A mist disc in a toy's head needs at least 5 ml of plain water behind it, used down to nearly the last drop. Take the disc's centre as datum; its axis is horizontal.

An ABS lid closes the tank's front, 3.2 mm behind the datum; its rim reaches 1.2 mm into the tank. A wick, 5 mm across, passes through it on the axis and ends 9.3 mm behind the datum. A spring 4.4 mm across and 5.8 mm long as fitted pushes on it with 0.5 N and needs a seat and a guide.

The tank hangs from two skull bosses by 2.2 mm screws, 15.8 mm each side and 10.5 behind; the bosses end 12.6 above. It is filled through a 7.6 mm hole in the skull, 8.6 behind and 23.6 above, with a plug for a 5 mm bore, whose 0.5 mm pinhole lets in air as the water leaves.

Keep within 20 mm each side, 17 behind and, filler apart, 20.4 above. The load is only its own weight, the water, and the lid with the disc, outlet and lamps that it carries, about 9 g together. Yearly need: 100,000.

I injection mould the tank in ABS, so that the ABS lid can be welded on without a gasket. Walls are 1.2 mm.

Inside it is 23.6 mm wide, 22.8 high and 11.9 deep. Less the rounded corners, the wick's guide and the lid's rim, that leaves about 5.7 ml. The floor lies only 3.8 mm below the axis, close under the wick, so little water stays behind.

The guide is a tube of 5.4 mm bore on the back wall, which also seats the spring. It stops 2.6 mm short of the lid and has a slot in its top, so water reaches the wick.

An ear on each side takes a hanging screw. The filler neck is 7.4 mm outside, fits the skull's hole and ends level with it. It is cemented there, since water spilt in filling would otherwise run through the gap of 0.1 mm into the head. The main mould opens toward the lid; one slide from above forms the neck, inside and out, and the holes in the ears.

The model, in build123d:

```python
"""Tank. It hangs in the skull by two screws through its ears.

The origin is the disc's centre. y points up and z forward along the disc's axis, so the tank lies at negative z.
"""

import math
from build123d import *

TIGHT_ROOT = 0.3
DRAFT = 1.0
FIT_DRAFT = 0.6
LEAD = 0.3
CLEAR = 2.4
HEAD = 4.6
WICK = 5
TANK_HALF = 13
TANK_BOTTOM = -5
TANK_TOP = 20.2
TANK_RIM = -3.2
TANK_BACK = -16.3
TANK_WALL = 1.2
TANK_EAR, TANK_EAR_FACES = (15.8, -10.5), (11, 12.6)
FILLER = 5
FILLER_AT = -8.6
FILLER_TOP = 23.6


def contour(corners, grow=0.0, z=0.0):
    """The edges of a closed line through corners (x, y) or (x, y, radius), moved outward by grow."""
    points = [Vector(c[0], c[1], z) for c in corners]
    sense = math.copysign(1, sum(a.X * b.Y - a.Y * b.X for a, b in zip(points, points[1:] + points[:1])))
    bends = []
    for k, corner in enumerate(corners):
        come, go = (points[k] - points[k - 1]).normalized(), (points[(k + 1) % len(points)] - points[k]).normalized()
        turn = math.atan2(come.cross(go).Z, come.dot(go))
        out = (come + go).cross(Vector(0, 0, sense)).normalized()
        tip, bulge = points[k] + out * (grow / math.cos(turn / 2)), math.copysign(1, turn * sense)
        radius = max(corner[2] + grow * bulge, 0.2) if len(corner) > 2 and corner[2] else 0
        back = radius * math.tan(abs(turn) / 2)
        bends.append((tip - come * back, tip - out * (bulge * radius * (1 / math.cos(turn / 2) - 1)), tip + go * back))
    edges = []
    for (a, crown, b), (c, _, _) in zip(bends, bends[1:] + bends[:1]):
        edges += [Edge.make_three_point_arc(a, crown, b)] if (b - a).length > 1e-6 else []
        edges += [Edge.make_line(b, c)] if (c - b).length > 1e-4 else []
    return edges


def slab(corners, z0, z1, draft=DRAFT, grow=0.0):
    """An extrusion from z0 to z1 that narrows by the draft angle; a negative one widens it."""
    start = contour(corners, grow, z0)
    if not draft:
        return Solid.extrude(Face(Wire(start)), (0, 0, z1 - z0))
    end = contour(corners, grow - abs(z1 - z0) * math.tan(math.radians(draft)), z1)
    sides = [Face(Wire.make_polygon([a @ 0, a @ 1, b @ 1, b @ 0])) if a.geom_type == GeomType.LINE else Shell.make_loft([Wire([a]), Wire([b])], ruled=True).face() for a, b in zip(start, end)]
    return Solid(Shell([Face(Wire(start)), *sides, Face(Wire(end))]))


def oblong(x0, x1, y0, y1, radius=0):
    return [(x0, y0, radius), (x1, y0, radius), (x1, y1, radius), (x0, y1, radius)]


def spun(profile, at=(0, 0)):
    """A solid of revolution about the line along z through at, from (radius, z) points."""
    return Solid.revolve(Face(Wire.make_polygon([(at[0] + r, at[1], z) for r, z in profile])), 360, Axis((*at, 0), (0, 0, 1)))


def post(at, d, tip, root, draft=DRAFT, lead=0.0):
    """A boss, peg or core pin, d across at its tip, that widens to its root; lead chamfers the tip."""
    way, r = math.copysign(1, root - tip), d / 2
    nose = [(r - lead, tip), (r, tip + way * lead)] if lead else [(r, tip)]
    return spun([(0, tip), *nose, (r + (abs(root - tip) - lead) * math.tan(math.radians(draft)), root), (0, root)], at)


def bore(at, d, mouth, floor, draft=FIT_DRAFT, lead=LEAD):
    """A cored hole, d across at its mouth, with a lead-in."""
    way, r = math.copysign(1, floor - mouth), d / 2
    return spun([(0, mouth - way * 0.2), (r + lead, mouth - way * 0.2), (r + lead, mouth), (r, mouth + way * lead), (r - abs(floor - mouth) * math.tan(math.radians(draft)), floor), (0, floor)], at)


def sharp_edges(solid, hollow=True):
    """The sharp inside corners of a solid or, if not hollow, its sharp outside edges."""
    seen, found = {}, ShapeList()
    for face in solid.faces():
        for edge in face.edges():
            normal = face.normal_at(edge @ 0.5)
            other = seen.setdefault(edge, normal)
            if normal.dot(other) < 0.8 and (normal.cross(other).dot(edge % 0.5) < 0) == hollow:
                found.append(edge)
    return found


def capped(corners, z0, z1, radius, draft=FIT_DRAFT, grow=0.0):
    """A slab whose edge at z1 is rounded."""
    with BuildPart() as part:
        add(slab(corners, z0, z1, draft, grow))
        fillet(part.faces().sort_by(Axis.Z)[-1 if z1 > z0 else 0].edges(), radius)
    return part.part.solid()


def rod(start, way, length, d):
    return Solid.make_cylinder(d / 2, length, Plane(start, z_dir=way))


def tank_plan():
    return [(-TANK_HALF, TANK_BOTTOM, 3), (TANK_HALF, TANK_BOTTOM, 3), (TANK_HALF, TANK_TOP, 8), (-TANK_HALF, TANK_TOP, 8)]


def upright(solid):
    """Stands a solid drawn along z on the tank's top, over the filler."""
    return Pos(0, 0, FILLER_AT) * Rot(-90, 0, 0) * solid


def tank_ear_holes(top=TANK_EAR_FACES[1] + 0.5):
    x, z = TANK_EAR
    return [rod((way * x, TANK_EAR_FACES[0] - 0.2, z), (0, 1, 0), top - TANK_EAR_FACES[0] + 0.2, CLEAR) for way in (1, -1)]


def tank_room():
    """The room for the water, less the slotted tube that guides the wick and its spring."""
    floor, mouth, wide = TANK_BACK + TANK_WALL, TANK_RIM - 2.6, WICK / 2 + 1.3
    tube = slab([(-wide, TANK_BOTTOM), (wide, TANK_BOTTOM), (wide, wide, 3.5), (-wide, wide, 3.5)], mouth, floor - 0.5, -FIT_DRAFT)
    with BuildPart() as room:
        add(slab(tank_plan(), TANK_RIM, floor, FIT_DRAFT, -TANK_WALL))
        add(tube, mode=Mode.SUBTRACT)
        fillet(sharp_edges(room.part, False).filter_by(lambda e: (e @ 0.5).Z < mouth - 1), TANK_WALL / 2)
        add([capped(oblong(-1, 1, 0, WICK, 0.9), mouth + 1, floor, TIGHT_ROOT), bore((0, 0), WICK + 0.4, mouth, floor)])
    return room.part


x, z = TANK_EAR
taper = (TANK_RIM - z) * math.tan(math.radians(FIT_DRAFT))
with BuildPart() as part:
    add(capped(tank_plan(), TANK_RIM, TANK_BACK, 1.5 * TANK_WALL))
    add([slab(oblong(way * (TANK_HALF - 1), way * (x + HEAD / 2), *TANK_EAR_FACES), TANK_RIM, z - 2.8, FIT_DRAFT, taper - 0.02) for way in (1, -1)])
    add(upright(post((0, 0), FILLER + 2 * TANK_WALL, FILLER_TOP, TANK_TOP - 1, FIT_DRAFT)))
    fillet(sharp_edges(part.part), TIGHT_ROOT)
    add([tank_room(), upright(bore((0, 0), FILLER, FILLER_TOP, TANK_TOP - 2, FIT_DRAFT)), *tank_ear_holes()], mode=Mode.SUBTRACT)

result = part.part
```
